Design the plate that ties a left and a right actuator bracket together under a motion simulator. Zero is the plate's middle, on its underside.

- Actuators stand upright at x ±310. Each has a 51.5 mm pilot, a foot of 48 mm that passes through from above, and four M5 threads on a 70 mm circle, at 45° to x.
- Bracket lugs rest on the plate: M6 screws from above at x 286 and 334, y -50 and 51; the left end is the same turned half round.
- Frame tubes, 50 mm, cross at x ±240 with their axes 38 mm up. Another such tube runs along the plate at y -98, at the same height.
- An electronics case of about 1 kg hangs below: M4 at x ±134, y -33 and 51.
- A brake resistor sits on top: M4 at x 157.5 and 192.5, y ±18.5. It gives off 50 W on average and needs a heat sink.

The brackets carry the actuators' lift. Length limit 750 mm, width 160. Yearly need: 400.

This part locates and ties; it doesn't lift. A channel folded from 5 mm mild steel does that, 704 mm long, 144 wide and 38 high. The flanges keep the long plate from bending.

Each flange has two notches of 27 mm radius round the frame tubes, which leaves 2 mm of clearance. Beyond them the flanges taper from 38 to 12 mm at the ends. Notches and tapers are cut after folding: a press brake needs some 22 mm of flange to fold 5 mm sheet to a 5 mm radius, and they leave 11 to 12 mm.

The tube along the plate clears its flange by only 1 mm, so the frame's welding jig must locate that tube from the brackets.

The 52 mm holes centre the actuators' pilots and let the feet through. Eight M6 and eight M4 threads are tapped straight into the plate, so there are no loose nuts to hold underneath.

The plate is also the resistor's heat sink. With flanges it has about 0.26 m² of surface, so 50 W would warm it by some 19 K at 10 W/m²K if the heat spread evenly. It doesn't: in 5 mm steel of 50 W/mK, cooled on both faces, the warmth fades within about √(50 × 0.005 / 20) = 0.11 m. Only some 285 mm of the length, round the 65 mm resistor, does the work. That is about 0.105 m², and there the plate warms by some 48 K, to 73 °C in a room of 25 °C. It will be a little hotter still, as the electronics case covers part of the underside. The resistor bears that, but a hand doesn't: a hot-surface label must go beside the resistor, and the plate must cool before anyone reaches in.

The cut edges are broken by 0.3 mm, since people reach in here.

The model, in CadQuery:

```python
"""Actuator tray. A channel that ties each pair of brackets together; its flanges are notched for the tubes and taper to the ends."""

import math
import cadquery as cq

TRACK = 620
PLATE_T = 5
PLATE_R = 5
EDGE_BREAK, BRUSHED_HOLE = 0.3, 7  # the large plates are brushed: their outlines, and all openings larger than a hole of this diameter
SIDE_X = 240
STUB_Z = 98
TRAY_Z, TRAY_L, TRAY_W, TRAY_H, NOSE_HOLE, TUBE_NOTCH_R = 60, 704, 144, 38, 52, 27
BRACKET_XS = (-24, 24)
CHEEK_GAP = 1  # the casing is screwed to one cheek; the other stands clear
LUG_BOLTS = [(x, 15) for x in BRACKET_XS]
CASE_W = 126
CASE_Y = (TRAY_W - CASE_W) / 2  # the wall with the sockets is flush with the tray and looks at the rig's middle
CASE_SCREWS = [(x, CASE_Y + y) for x in (-134, 134) for y in (-42, 42)]
RESISTOR_X = 175
RESISTOR_BOLTS = [(x, y) for x in (-17.5, 17.5) for y in (-18.5, 18.5)]
SQUARE = 60
FLANGE_PCD = 70


def on_circle(d, count=4, start=45):
    return [(d / 2 * math.cos(a), d / 2 * math.sin(a)) for a in (math.radians(start + 360 / count * k) for k in range(count))]


FLANGE_HOLES = on_circle(FLANGE_PCD)


def at_both_ends(points):
    """Points given from the centre of the +X end, and the same turned half a turn about the tray's middle."""
    return [(turn * (TRACK / 2 + x), turn * y) for turn in (1, -1) for x, y in points]


def is_cut_edge(edge):
    """The cut edges that a hand meets, on both faces of the tray."""
    if abs(edge.Length() - PLATE_T) < 0.001:
        return False
    centre = edge.Center()
    on_flange = centre.z > bend_top + 0.5
    on_end = abs(centre.x) > TRAY_L / 2 - 0.1
    return on_flange or on_end or (edge.geomType() == "CIRCLE" and edge.radius() > BRUSHED_HOLE / 2)


CHEEK_YS = (-(SQUARE + PLATE_T) / 2, (SQUARE + PLATE_T) / 2 + CHEEK_GAP)
LUG_POINTS = [(x, cheek_y + side * (PLATE_T / 2 + y)) for cheek_y, side in zip(CHEEK_YS, (-1, 1)) for x, y in LUG_BOLTS]
TRAY_THREADS = {4: CASE_SCREWS + [(RESISTOR_X + x, y) for x, y in RESISTOR_BOLTS], 6: at_both_ends(LUG_POINTS)}

bend_top = PLATE_T + PLATE_R

inside = (
    cq.Workplane("XY", origin=(0, 0, PLATE_T))
    .box(TRAY_L, TRAY_W - 2 * PLATE_T, TRAY_H, centered=(True, True, False))
    .edges("|X and <Z")
    .fillet(PLATE_R)
)

notches = (
    cq.Workplane("XZ")
    .polyline([(SIDE_X + TUBE_NOTCH_R + 5, TRAY_H), (TRAY_L / 2, bend_top + 2), (TRAY_L / 2, TRAY_H)])
    .close()
    .moveTo(SIDE_X, STUB_Z - TRAY_Z)
    .circle(TUBE_NOTCH_R)
    .extrude(TRAY_W, both=True)
    .mirror("YZ", union=True)
)

holes = (
    cq.Workplane("XY")
    .pushPoints(at_both_ends([(0, 0)]))
    .circle(NOSE_HOLE / 2)
    .pushPoints(at_both_ends(FLANGE_HOLES))
    .circle(2.75)
)
for d, points in TRAY_THREADS.items():
    holes = holes.pushPoints(points).circle(d / 2)
holes = holes.extrude(PLATE_T)

tray = (
    cq.Workplane("XY")
    .box(TRAY_L, TRAY_W, TRAY_H, centered=(True, True, False))
    .edges("|X and <Z")
    .fillet(PLATE_R + PLATE_T)
    .cut(inside)
    .cut(notches)
    .cut(holes)
)

result = tray.edges().filter(is_cut_edge).chamfer(EDGE_BREAK)
```
